The rear lift of a model tractor has an arm on each side, and a servo drives only the right one. This piece makes the left arm follow. Datum: the tractor's middle, on the axis of rotation; y to the right; mm.

- Bearings: plastic holes 6.1 in diameter, at 20 to 29.7 on each side of the middle; between them a 7 mm hole. The piece goes in from one side.
- Arms: hubs from 30 to 37 on each side, with D-shaped bores 6.15 in diameter whose flat lies 2.55 from the axis. Both flats face the same way.
- An M3 × 10 screw enters each hub square to the flat, 33.5 from the middle, its head seated 6 from the axis.
- Torque: 0.3 N m in use; 1.7 N m if the servo stalls with the left arm caught.
- The arms must stay level with each other. 30 a year.

The two arms have to stay level, so the joint at each end may not slip, and the two ends must agree in angle.

I use 6 mm bright bar in 303 stainless, which runs in the 6.1 mm bearings as it comes, so only its ends are turned: faced to 74 mm, flush with the hubs, and chamfered by 0.4 mm to enter the bearings.

A flat 7 mm long at each end, 2.5 mm from the axis, sets the arm's angle. Both are milled in one set-up, so they agree. An M3 thread goes right through the shaft from each flat; its screw draws the hub onto the flat and stops it from sliding off.

In a stall the round section sees 16 × 1,700 / (π × 6³) = 40 MPa, which is little for steel. At the threaded holes the stress is higher, but there about half of the torque has already passed into the hub. The diameter leaves room for the M3 thread.

The model, in build123d:

```python
"""Rockshaft. The origin is the brief's; the shaft lies along z, which is the brief's y and points right. The flats face +x."""

from build123d import *

BACK = (1, 0, 0)
SIDES = (-1, 1)  # left, right
UNDER_TOP = (Align.CENTER, Align.CENTER, Align.MAX)
M3 = 3
LEAD_IN = 0.4
ROCKSHAFT_D = 6
ROCKSHAFT_FLAT = 2.5
LINK_Y = 30
ARM_HUB_L = 7
ROCKSHAFT_L = 2 * (LINK_Y + ARM_HUB_L)


def aim(at, z, x=None):
    """A place whose z axis points along z."""
    return Plane(origin=at, z_dir=z, x_dir=x).location


def both(half):
    return (-half, half)


def block(x, y, z, mode=Mode.ADD):
    """A block between limits."""
    with Locations(tuple(sum(span) / 2 for span in (x, y, z))):
        Box(*(abs(b - a) for a, b in (x, y, z)), mode=mode)


def drill(places, d, depth, mouth=0):
    """Holes that go in against each place's z axis; mouth is the diameter of a 90 degree countersink."""
    with Locations(*places):
        Cylinder(d / 2, depth, align=UNDER_TOP, mode=Mode.SUBTRACT)
        if mouth:
            Cone(d / 2, mouth / 2, (mouth - d) / 2, align=UNDER_TOP, mode=Mode.SUBTRACT)


ROCKSHAFT_THREADS = [aim((ROCKSHAFT_FLAT, 0, z), BACK) for z in both((ROCKSHAFT_L - ARM_HUB_L) / 2)]

with BuildPart() as shaft:
    Cylinder(ROCKSHAFT_D / 2, ROCKSHAFT_L)
    chamfer(shaft.edges().filter_by(GeomType.CIRCLE), LEAD_IN)
    for s in SIDES:
        block((ROCKSHAFT_FLAT, ROCKSHAFT_D), both(ROCKSHAFT_D), (s * LINK_Y, s * ROCKSHAFT_L), Mode.SUBTRACT)
    drill(ROCKSHAFT_THREADS, M3, ROCKSHAFT_D)

result = shaft.part
```
